Design the inner plate of a hollow bed wall that carries a laser cutter's rails and pallets and draws off 0.35 m³/s of dusty fume; 120 a year. Measured from its front end and foot, it meets a top plate 536 mm up as far as 4290 mm back, then a cap 464 mm up to 4716 mm, while a duct of 6 mm wall butts on it from 310 to 460 mm back, up to 176 mm high. Four gates with a window 41 to 211 mm up slide 100 mm forward to open (the first, shut, spans 565 to 869 mm with its window at 675 to 760, the rest follow at 780 mm pitch); an M16 idler bolt 4645.4 mm back and 433.5 mm up shifts 15 mm each way, and a chain guard has 6.6 mm holes 155 mm back, 346.5 and 520.5 mm up.

The plate is structure, duct side and gate seat at once, so I cut it in one piece from 12 mm S235 by laser and weld it into the bed. Its top edge steps down 72 mm where the top plate gives way to the cap.

Each gate serves two ports of 85 x 170 mm. They stand 110 mm apart, so the shut gate's window lies against blank plate, with 10 and 15 mm of lap. A 100 mm stroke brings the window over the front port and pulls the gate's tail 1 mm clear of the rear one. With one gate open the air enters at 0.35 / (2 x 0.085 x 0.17) = 12 m/s.

It leaves by a 134 x 154 mm opening, which lies inside the duct's walls, at about 17 m/s.

The idler's slot is 47 x 17 mm: the bolt plus 30 mm of travel. Two M6 threads for the guard have two diameters of depth; they are drilled and tapped before welding.

The part in OpenSCAD (millimetres):

```openscad
// Near inner wall. Its front end lies at x = -20 and its foot at z = 204; x runs toward the front, z up.

$fn = 96;

REAR_X = [-4750, -4310];
PLATE = 12;
BED_X = [-4736, -20];
STEP_X = REAR_X[1];  // behind it the walls are low
WALL_Y = [915, 1100];
WALL_Z = [204, 740];
TAIL_Z = 668;
BAY_X = [for (k = [0:3]) -1125 - 780 * k];
DUCT_X = [-480, -330];
DUCT_Z = [80, 380];
BAR_X = [-50, BED_X[1]];
GATE_Z = 330;
PORT_X = [250, 445];
PORT_W = 85;
PORT_H = 170;
PITCH = 19.05;
CHAIN_SPAN = 238.5;  // pitches between the sprockets
WORM_H = 72;
SHAFT_X = BAR_X[0] - WORM_H;
SHAFT_Z = 637.5;
IDLER_X = SHAFT_X - CHAIN_SPAN * PITCH;
TAKE_UP = 15;
NIP_X = [SHAFT_X - 73, BAR_X[0] - 6];
NIP_H = 150;
NIP_FOOT = 24;

function about(middle, size) = [middle - size / 2, middle + size / 2];

// The outlines below are drawn in x and z.

module oblong(us, vs, radius) {
    offset(r = radius)
        offset(delta = -radius)
            translate([us[0], vs[0]])
                square([us[1] - us[0], vs[1] - vs[0]]);
}

module slot(length, width) {
    hull()
        for (x = about(0, length - width))
            translate([x, 0])
                circle(d = width);
}

module wall_plate() {
    polygon([
        [BED_X[0], WALL_Z[0]],
        [BED_X[1], WALL_Z[0]],
        [BED_X[1], WALL_Z[1]],
        [STEP_X, WALL_Z[1]],
        [STEP_X, TAIL_Z],
        [BED_X[0], TAIL_Z]
    ]);
}

translate([0, WALL_Y[0] + PLATE, 0])
    rotate([90, 0, 0])
        linear_extrude(height = PLATE)
            difference() {
                wall_plate();

                // fume ports
                for (bay = BAY_X, port = PORT_X)
                    oblong([bay + port, bay + port + PORT_W], about(GATE_Z, PORT_H), 10);

                // into the cross duct
                oblong([DUCT_X[0] + 8, DUCT_X[1] - 8], [WALL_Z[0] + 14, DUCT_Z[1] - 8], 10);

                // the idler's bolt slides here
                translate([IDLER_X, SHAFT_Z])
                    slot(17 + 2 * TAKE_UP, 17);

                // sprocket guard screws
                for (z = about(SHAFT_Z, NIP_H + NIP_FOOT))
                    translate([NIP_X[0] + 20, z])
                        circle(d = 6);
            }
```
